A belt pulley drives a small strain wave reducer in a robot's wrist. The reducer's input hub must not feel the belt's pull. This part closes the reducer and carries the pulley's bearing.

Datum: the outer face of the reducer's flange, z outward.

- Flange: 79 mm across, eight holes for M4 on a 71 mm circle; the same screws hold reducer and cap. Centring spigot 48 mm across, 2 mm high.
- Input hub: 18 mm across, turning, ending at z = 8.
- Pulley: turning, its inner face at z = 8, with a recess whose floor is at z = 19. In the middle of the recess an 18 mm boss reaches back to the hub's end.
- Bearing inside the pulley: 30 × 42 × 10, from z = 8 to 18. Its inner ring stands still on this part.
- Belt: centred at z = 14.25, pull up to about 200 N.
- Dry room. One per robot, 1,000 a year.

The belt's pull should pass straight into the reducer's case. I therefore give the cap a hollow nose inside the pulley, with the bearing's middle only 1.25 mm from the belt's.

The nose is 29.96 mm outside and 23 mm inside, which leaves 2.5 mm round the turning hub and the pulley's boss. At its root 200 N × 6.25 mm gives less than 1 MPa, so 6061-T6 is ample. The bearing slides on and is held by retaining compound. A 33 mm shoulder sets its place and keeps the web 1 mm off the pulley.

A 48 mm recess centres the cap on the reducer's spigot. The rim is 4 mm thick under the eight screw heads, and the thicker web starts just inside them. Apart from the screw holes every surface is round, so the cap is turned in one material from bar.

CAD program (CadQuery, mm):

```python
"""Twist cap. z = 0 is the inner face of the reducer's flange, so every height is 8 mm more than in the brief."""

import cadquery as cq

FIT = 0.02  # play a side between the nose and the bearing's bore
CAP_RIM = 4  # of the input caps, under the wrist units' case screws

# WAVE17
flange, spigot_d, spigot, end = 8, 48, 2, 16
case_pcd, case_count, case_start = 71, 8, 22.5
case_clearance, case_head = 4.5, 7  # M4

BEARING_3806 = (30, 42, 10)
CAP_BORE, CAP_SHOULDER_D, CAP_NOSE_D = 23, 33, BEARING_3806[0] - 2 * FIT  # the inner ring stands still: it slides on, with retaining compound

top = end + BEARING_3806[2]
rim = (case_pcd + case_head + 0.5) / 2
web = (case_pcd - case_head - 2.5) / 2
seat = spigot_d / 2
nose = CAP_NOSE_D / 2
floor = flange + spigot + 0.5

cap_profile = [
    (CAP_BORE / 2, top),
    (nose - 0.5, top),
    (nose, top - 0.5),
    (nose, end),
    (CAP_SHOULDER_D / 2, end),
    (CAP_SHOULDER_D / 2, end - 1),
    (web, end - 1),
    (web, flange + CAP_RIM),
    (rim, flange + CAP_RIM),
    (rim, flange),
    (seat + 0.4, flange),
    (seat, flange + 0.4),
    (seat, floor),
    (CAP_BORE / 2, floor),
]

cap = cq.Workplane("XZ").polyline(cap_profile).close().revolve(360, (0, 0), (0, 1))

case_holes = (
    cq.Workplane("XY", origin=(0, 0, flange - 1))
    .polarArray(case_pcd / 2, case_start, 360, case_count)
    .circle(case_clearance / 2)
    .extrude(CAP_RIM + 2)
)

result = cap.cut(case_holes)
```
